The foot of a small teaching robot bolts to a bench and houses the controller. Heights count from the bench, angles from the connector side.

Four M6 bolts sit on Ø106 at ±64° and ±137°, two Ø5 pins, 5 mm high, at ±90°. The foot must stay within Ø135. At height 148 the first joint's Ø77.96 spigot enters 13 mm, with twelve radial M4 screws under a 2.4 mm silicone band on a Ø87.2 seat, a Ø3 dowel 35 mm out at 0° and a cable through the middle. The controller, 52 wide, 84 high and 58 deep, slides in behind a 60 × 102 × 2 plate, centred at height 53.5 with its face 47 mm from the axis; its cable stays plugged and passes over its top. A 30 mm fan, with screws 24 mm apart, blows outward at 100°, height 76, its face 38 mm from the axis and leaning 4°. A 2 mm cover closes the bottom. The arm tilts it with up to 145 N m. Classroom use, 500 a year.

A hollow shape with bosses, a bay and a neck suits a gravity die casting in A356, with 1° of draft in the scoops and on the room's front wall, 1.5° or more elsewhere, and the fits milled afterwards. The foot is Ø120, just wide enough to surround the bolts, and narrows to an Ø89.2 neck.

Each bolt stands in an open scoop on 12 mm of metal, with an inner boss that keeps about 5 mm between scoop and room. If the foot tips over its flat side, the two far bolts share 145 N m over 86 mm, or about 845 N each.

The plate lies in a 2 mm recess. Behind it a 55 × 86 mm bay passes the controller, and a notch 38 wide and 6.5 high in its top passes the plugged cable. Five slots let the fan's air out. On top, a Ø78 socket has 4.6 mm of wall under the band.

The outer wall is about 13 mm thick at the foot and 6 below the neck. That costs weight, but it sits low.

CAD program (CadQuery, mm):

```python
"""Base."""

import math
import cadquery as cq

BASE_HEIGHT = 148
BRANCH_STEP = 0.4  # a branch is this much slimmer than its barrel
BAND_THICK = 1.4  # from a joint's full radius in to the band's seat; the base's neck is slimmer, so its seat is 1 deep
SINK = 0.3  # radial screw heads lie this far under the band's seat
DOWEL_PLAY = 0.2  # a dowel is tight in the spigot and only clocks the socket
DOWEL_ROOM = 0.8  # under a dowel's or pin's end
PITCH = {2.5: 0.45}
CLEAR = {4: 4.5, 6: 6.6}
SUNK_HEAD = 2.24  # ISO 10642, times the thread

# the shoulder joint's socket
RADIUS, BAND = 45, 13
SOCKET, HOLLOW = 78, 62
RADIAL = (12, 4)  # count, thread
DOWEL = (3, 8)  # diameter, length
SEAT = RADIUS - BAND_THICK

FOOT_RADIUS, CONE_MIDDLE, CONE_TOP, NECK_BLEND = 60, (54, 54), (45.3, 108), 30
BASE_DRAFT = 1.5
BLOCK_FACE, BLOCK_HALF, BLOCK_TOP, BLOCK_EDGE = 47, 33, 107, 1.5
BOLT_RADIUS, BOLT_ANGLES, BOLT_SEAT, SCOOP_RADIUS, BOLT_BOSS = 53, (64, 137, 223, 296), 12, 6.3, 10.5
SCOOP_BEHIND = 5.6  # from a bolt's axis to the back of its scoop
BREATHER_ANGLE, BREATHER_HEIGHTS, BREATHER_D = 200, (34, 80), 3
LOCATOR_ANGLES, LOCATOR = (90, 270), (5, 6)
ROOM_FOOT, ROOM_NECK, ROOM_ROOF = 47, (39, 112), (30, 128)
ROOM_FRONT = 40
COVER_RADIUS, COVER_FLAT, COVER_NOTCH, COVER_CORNER, COVER_THICK = 54.5, 43.5, 6, 3.2, 2
COVER_SCREW_RADIUS, COVER_SCREW_ANGLES = 50.5, (40, 115, 180, 245, 320)
PLATE_WIDE, PLATE_HIGH, PLATE_THICK, PLATE_CORNER, PLATE_MIDDLE = 60, 102, 2, 4.5, 53.5
PLATE_SCREWS = [(y, z) for y in (-24, 24) for z in (-47, 47)]
PLATE_PLAY = 0.2
BAY_WIDE, BAY_HIGH, BAY_CORNER, BAY_DEEP = 55, 86, 4.5, 20  # the window that the controller slides through
BAY_NOTCH = (38, 6.5)  # width and height, in the window's top, for the controller's plugged cable
FAN_ANGLE, FAN_RADIUS, FAN_HEIGHT, FAN_LEAN = 100, 38, 76, 4  # its flat in the wall
FAN_SCREWS = [(x, y) for x in (-12, 12) for y in (-12, 12)]
FAN_SCREW_CLEAR, FAN_SCREW_SINK, FAN_SCREW_SEAT, FAN_WALL = 4.2, 8, 5, 14  # seat and the wall's greatest thickness, from the flat
VENT_WIDE, VENT_PITCH, VENT_LENGTHS = 4, 5.5, (13, 21, 28, 21, 13)
HUGE = 400


def tan(degrees):
    return math.tan(math.radians(degrees))


def polar(radius, degrees):
    return radius * math.cos(math.radians(degrees)), radius * math.sin(math.radians(degrees))


def turned(points):
    """A round piece from half its section, (radius, z)."""
    return cq.Workplane("XZ").polyline(points).close().revolve(360, (0, 0, 0), (0, 1, 0))


PLATE = cq.Plane(origin=(BLOCK_FACE - PLATE_THICK, 0, PLATE_MIDDLE), xDir=(0, 1, 0), normal=(1, 0, 0))
FAN = cq.Plane(
    origin=(*polar(FAN_RADIUS, FAN_ANGLE), FAN_HEIGHT),
    xDir=(*polar(1, FAN_ANGLE - 90), 0),
    normal=(*polar(-1, FAN_ANGLE), -tan(FAN_LEAN)),
)  # y up, z inward


def drilled(at, along, d, depth, thread=0, thread_depth=0, countersink=0):
    """A hole from its mouth along a direction. Threads are drawn at their major diameter."""
    r = d / 2
    wide = max(r, thread / 2)
    mouth = max(wide, countersink / 2)
    edge = [(0, -0.5), (mouth, -0.5)]
    if countersink:
        edge += [(mouth, 0), (wide, mouth - wide)]
    if thread:
        edge += [(wide, thread_depth), (r, thread_depth)]
    edge += [(r, depth), (0, depth + 0.6 * r)]
    return turned(edge).val().moved(cq.Location(cq.Plane(origin=at, normal=along)))


def tapped(at, along, thread, deep):
    pitch = PITCH[thread]
    return drilled(at, along, round(thread - pitch, 2), deep + 3 * pitch, thread, deep)


def base_skin():
    """Cone, neck and connector block, with the bolts' scoops."""
    neck, seat = RADIUS - BRANCH_STEP, BASE_HEIGHT - BAND
    lean = BLOCK_TOP * tan(BASE_DRAFT)
    half = (
        cq.Sketch()
        .arc((FOOT_RADIUS, 0), CONE_MIDDLE, CONE_TOP)
        .segment((neck, seat))
        .segment((neck - BAND * tan(BASE_DRAFT), BASE_HEIGHT))
        .segment((0, BASE_HEIGHT))
        .segment((0, 0))
        .close()
        .assemble()
        .vertices(cq.selectors.NearestToPointSelector((*CONE_TOP, 0)))
        .fillet(NECK_BLEND)
        .reset()
    )
    block = (
        cq.Workplane("YZ")
        .polyline([(-BLOCK_HALF - lean, 0), (BLOCK_HALF + lean, 0), (BLOCK_HALF, BLOCK_TOP), (-BLOCK_HALF, BLOCK_TOP)])
        .close()
        .extrude(FOOT_RADIUS)
        .edges("|X and >Z")
        .fillet(BLOCK_EDGE)
    )
    skin = (
        cq.Workplane("XZ")
        .placeSketch(half)
        .revolve(360, (0, 0, 0), (0, 1, 0))
        .union(block)
        .cut(cq.Workplane("YZ", origin=(BLOCK_FACE, 0, 0)).rect(HUGE, HUGE).extrude(50))
    )
    for angle in BOLT_ANGLES:
        skin = skin.cut(
            cq.Workplane("XY", origin=(0, 0, BOLT_SEAT))
            .pushPoints([polar(BOLT_RADIUS - SCOOP_BEHIND + SCOOP_RADIUS + 10, angle)])
            .slot2D(20 + 2 * SCOOP_RADIUS, 2 * SCOOP_RADIUS, angle)
            .extrude(BLOCK_TOP - BOLT_SEAT, taper=-1)
        )
    return skin


def base_room():
    """The hollow, flattened behind the block and under the fan, less the bosses round the scoops."""
    throat = ROOM_ROOF[0] - (BASE_HEIGHT - ROOM_ROOF[1]) * tan(BASE_DRAFT)
    front = cq.Plane(origin=(ROOM_FRONT, 0, 0), xDir=(0, 1, 0), normal=(1, 0, tan(1)))
    room = (
        turned([(0, 0), (ROOM_FOOT, 0), ROOM_NECK, (ROOM_NECK[0] - 0.3, ROOM_ROOF[1] - 8), ROOM_ROOF, (throat, BASE_HEIGHT), (0, BASE_HEIGHT)])
        .cut(cq.Workplane(front).rect(HUGE, HUGE).extrude(100))
        .cut(cq.Workplane(FAN).rect(HUGE, HUGE).extrude(-100))
    )
    for angle in BOLT_ANGLES:
        room = room.cut(
            cq.Workplane(obj=cq.Solid.makeCone(
                BOLT_BOSS, BOLT_BOSS + BLOCK_TOP * tan(BASE_DRAFT), BLOCK_TOP, cq.Vector(*polar(BOLT_RADIUS, angle), 0)
            ))
        )
    return room


def socket_cuts():
    """The socket's bore with its lead-in, and the band's seat round it."""
    r = SOCKET / 2
    bore = turned([(0, -BAND), (r, -BAND), (r, -0.4), (r + 0.4, 0), (r + 0.4, 1), (0, 1)])
    band = turned([(SEAT, -BAND), (RADIUS + 1, -BAND), (RADIUS + 1, 1), (SEAT, 1)])
    return [cut.translate((0, 0, BASE_HEIGHT)) for cut in (bore, band)]


def cover_sketch():
    return (
        cq.Sketch()
        .circle(COVER_RADIUS)
        .push([(COVER_FLAT + 20, 0)])
        .rect(40, 200, mode="s")
        .reset()
        .push([polar(BOLT_RADIUS, a) for a in BOLT_ANGLES + LOCATOR_ANGLES])
        .circle(COVER_NOTCH, mode="s")
        .reset()
        .clean()
        .vertices()
        .fillet(COVER_CORNER)
        .reset()
    )


def plate_cut(wide, high, corner, depth, middle=0):
    """A rounded window, cut from the plate's seat."""
    return cq.Workplane(PLATE).center(0, middle).rect(wide, high).extrude(depth).edges("|X").fillet(corner)


def socket_holes():
    count, thread = RADIAL
    wall = SEAT - SOCKET / 2
    holes = []
    for k in range(count):
        a = (k + 0.5) * 360 / count
        holes.append(drilled((*polar(SEAT, a), BASE_HEIGHT - BAND / 2), (*polar(-1, a), 0), CLEAR[thread], wall + 1,
                             countersink=round(SUNK_HEAD * thread + 2 * SINK, 2)))
    holes.append(drilled(((SOCKET + HOLLOW) / 4, 0, BASE_HEIGHT - BAND), (0, 0, -1), DOWEL[0] + DOWEL_PLAY, DOWEL[1] / 2 + DOWEL_ROOM))
    return holes


def fan_holes():
    return [drilled(FAN.toWorldCoords((x, y, -FAN_SCREW_SEAT)), FAN.zDir, FAN_SCREW_CLEAR, FAN_SCREW_SEAT + 0.5) for x, y in FAN_SCREWS]


def base_holes():
    return [
        *(drilled((*polar(BOLT_RADIUS, a), 0), (0, 0, 1), CLEAR[6], BOLT_SEAT + 0.5) for a in BOLT_ANGLES),
        *(drilled((*polar(BOLT_RADIUS, a), 0), (0, 0, 1), *LOCATOR) for a in LOCATOR_ANGLES),
        *(drilled((*polar(FOOT_RADIUS - z / 10, BREATHER_ANGLE), z), (*polar(-1, BREATHER_ANGLE), 0), BREATHER_D, 14) for z in BREATHER_HEIGHTS),
        *(tapped((*polar(COVER_SCREW_RADIUS, a), COVER_THICK), (0, 0, 1), 2.5, 7) for a in COVER_SCREW_ANGLES),
        *(tapped(PLATE.toWorldCoords((y, z, 0)), (-1, 0, 0), 2.5, 7) for y, z in PLATE_SCREWS),
        *socket_holes(),
    ]


def make_base():
    base = base_skin().cut(base_room())
    for cut in socket_cuts():
        base = base.cut(cut)
    base = base.cut(cq.Workplane("XY").placeSketch(cover_sketch()).extrude(COVER_THICK))

    # connector plate and the controller's window, with the notch in its top
    base = base.cut(plate_cut(PLATE_WIDE + 2 * PLATE_PLAY, PLATE_HIGH + 2 * PLATE_PLAY, PLATE_CORNER + PLATE_PLAY, PLATE_THICK))
    wide, high = BAY_NOTCH
    bay = plate_cut(BAY_WIDE, BAY_HIGH, BAY_CORNER, -BAY_DEEP)
    notch = plate_cut(wide, 2 * high, BAY_CORNER, -BAY_DEEP, BAY_HIGH / 2)
    base = base.cut(bay.union(notch))

    # fan
    for k, length in enumerate(VENT_LENGTHS):
        x = (k - (len(VENT_LENGTHS) - 1) / 2) * VENT_PITCH
        base = base.cut(
            cq.Workplane(FAN)
            .workplane(offset=0.5)
            .pushPoints([(x, 0)])
            .slot2D(length, VENT_WIDE, 90)
            .extrude(-FAN_WALL - 0.5)
        )
    base = base.cut(
        cq.Workplane(FAN)
        .workplane(offset=-FAN_SCREW_SEAT)
        .pushPoints(FAN_SCREWS)
        .circle(FAN_SCREW_SINK / 2)
        .extrude(FAN_SCREW_SEAT - FAN_WALL)
    )

    for hole in base_holes() + fan_holes():
        base = base.cut(cq.Workplane(obj=hole))
    return base


result = make_base()
```
